We need the outer cover of a prosthetic wrist, 500 a year. It is also the lock's handle: the wearer pushes it 3.5 mm along the wrist pin, toward −x.

Datum: pin axis and middle of the wrist base, unlocked.
- Lock plate, which carries the cover: x 16 to 22, 24 mm wide across the pin, ridge of 8.8 mm radius round the axis, 48° slopes. M2 holes square to each slope at x 18.05, 4.2 mm down from the ridge's tangent line.
- Base floor: 13 to 17.5 mm below the axis, inside both of two 24.1 mm radii, struck from x −1.75 and x 1.75 (so it ends at x 22.35), and ±20.6 mm across the pin. Its flat end at x −21.7 stops the cover when unlocked.
- Base above its floor: arms and walls from x −13.35 to 12.5, all within a ridge of 8.6 mm radius round the axis and 48° slopes.
- Lock spring: 8.4 mm diameter, on the axis, pressing toward −x at x −21.4 with 4.5 N.
- Coupling face: 17.5 mm below.
- Hand's plate: 11.5 mm above, swinging ±40° on a rotor 17.5 mm wide (x) and 17 mm deep.

It gets knocks and skin contact.

The cover has to slide under a plate that swings, so the plate sets its roof. A ridge of 10.3 mm radius round the pin stays 1.2 mm below the plate at every angle, and 48° slopes fall away faster than the plate's 40°.

The rotor comes up through a window 24.4 mm wide. With the slide's travel it still has about 1.7 mm on each side.

I mould it in PC-ABS, which is tough and takes a gloss. It parts at the foot of the slopes, where it is widest at 52.4 mm, so both halves draw freely. The slopes are 1.5 mm thick and rest on the lock plate's own slopes. Two countersunk screws hold them there; their slanted holes are drilled in a jig, which spares the mould two slides.

A flat inside the −x end takes the spring and meets the base's end as the stop. The edges between the roof and the two ends are rounded to 1.3 mm for the hand that pushes. Skin touches the lower rim too, and a finger reaches the window's rim when the hand is bent away. There the upright cut alone would leave the slopes a sharp edge of 42° (90° − 48°). So the outer edges of both rims have a 0.5 mm radius. On the 42° edge it takes the upper 1.3 mm (0.5 / tan 21°) of the upright face, which is 2.2 mm high (1.5 / cos 48°).

The part in CadQuery (millimetres):

```python
"""Wrist shroud. Pushed toward -x it locks the wrist, pushed back it frees it.

The pin's axis is at z = 35.5. x = 0 is the shroud's own middle, which unlocked lies 1.75 to +x of the wrist base's middle.
"""

import math
import cadquery as cq

WRIST_Z = 35.5
WALL, DRAFT = 1.5, 1
COUPLING_H = 18
WRIST_R, WRIST_FLAT, RIDGE_R, GABLE, GABLE_FOOT = 26.2, 22.6, 10.3, 48, 25.7
WINDOW_W, WINDOW_Y, WRIST_EDGE_R = 24.4, 13, 1.3
RIM_R = 0.5  # outer edges of the lower rim and of the window, which skin touches
SHROUD_SCREW_X, SHROUD_SCREW_DOWN = 16.3, 4.2
SPRING_PAD_X = -23.2


def mirrored(half):
    """The corners of a shape that is symmetric about x = 0."""
    return half + [(-x, y) for x, y in half[::-1]]


def cone(d, low, high, end_d):
    """An upright cone between two heights."""
    return cq.Workplane(obj=cq.Solid.makeCone(d / 2, end_d / 2, high - low, cq.Vector(0, 0, low)))


def prism(plane, corners):
    return cq.Workplane(plane).polyline(corners).close().extrude(30, both=True)


LEAN = math.tan(math.radians(DRAFT))


def gable(ridge, half, low):
    """The wrist seen along its pin: a ridge about the pin, two slopes, and upright sides."""
    angle = math.radians(GABLE)
    foot = WRIST_Z + ridge / math.cos(angle) - half * math.tan(angle)
    y, z = ridge * math.sin(angle), WRIST_Z + ridge * math.cos(angle)
    return (
        cq.Workplane("YZ")
        .moveTo(-half, low)
        .lineTo(half, low)
        .lineTo(half, foot)
        .lineTo(y, z)
        .threePointArc((0, WRIST_Z + ridge), (-y, z))
        .lineTo(-half, foot)
        .close()
        .extrude(30, both=True)
    )


def pad_x(z):
    return SPRING_PAD_X + LEAN * (z - WRIST_Z)


def wrist_body():
    flats = [(WRIST_FLAT - 0.4, COUPLING_H), (WRIST_FLAT, GABLE_FOOT), (WRIST_FLAT - 0.5, 47)]
    return (
        cone(2 * WRIST_R + 0.8, 10, 47, 2 * WRIST_R - 1.2)
        .intersect(gable(RIDGE_R, 30, 5))
        .edges()
        .filter(lambda e: e.geomType() != "LINE" and e.Center().z > COUPLING_H)
        .fillet(WRIST_EDGE_R)
        .intersect(cone(2 * WRIST_R - 1.4, COUPLING_H, 47, 2 * WRIST_R + 3.9))
        .intersect(prism("YZ", mirrored(flats)))
    )


def wrist_room():
    """The room inside, which leaves the wall and the spring's pad."""
    low = COUPLING_H - 1
    return (
        cone(48.8, low, 47, 47.2)
        .intersect(gable(RIDGE_R - WALL, 30, 5))
        .intersect(prism("YZ", mirrored([(20.9, low), (20.4, 47)])))
        .cut(prism("XZ", [(-30, 10), (pad_x(10), 10), (pad_x(50), 50), (-30, 50)]))
    )


def wrist_window():
    low, high = [
        cq.Sketch().rect(WINDOW_W + 2 * grow, 2 * (WINDOW_Y + grow)).vertices().fillet(0.8)
        for grow in (-0.06, 0.2)
    ]
    return (
        cq.Workplane("XY", origin=(0, 0, 34.1))
        .placeSketch(low, high.moved(cq.Location((0, 0, 48 - 34.1))))
        .loft(ruled=True)
    )


# Rounded before the room inside is cut, while the rims have only their outer edges; the window's lie higher than the middles of its upright corners
shroud = (
    wrist_body()
    .cut(wrist_window())
    .edges()
    .filter(
        lambda e: e.Center().z < COUPLING_H + 0.1
        or (abs(e.Center().x) < WINDOW_W / 2 + 0.5 and e.Center().z > WRIST_Z + 0.5)
    )
    .fillet(RIM_R)
    .cut(wrist_room())
)

# Shroud screws, countersunk into the slopes
for way in (-1, 1):
    slope = cq.Plane(cq.Location((0, 0, WRIST_Z), (-way * GABLE, 0, 0)))
    shroud = (
        shroud.copyWorkplane(cq.Workplane(slope).workplane(offset=RIDGE_R))
        .pushPoints([(SHROUD_SCREW_X, way * SHROUD_SCREW_DOWN)])
        .cskHole(2.2, 4.5, 90, depth=2)
    )

result = shroud
```
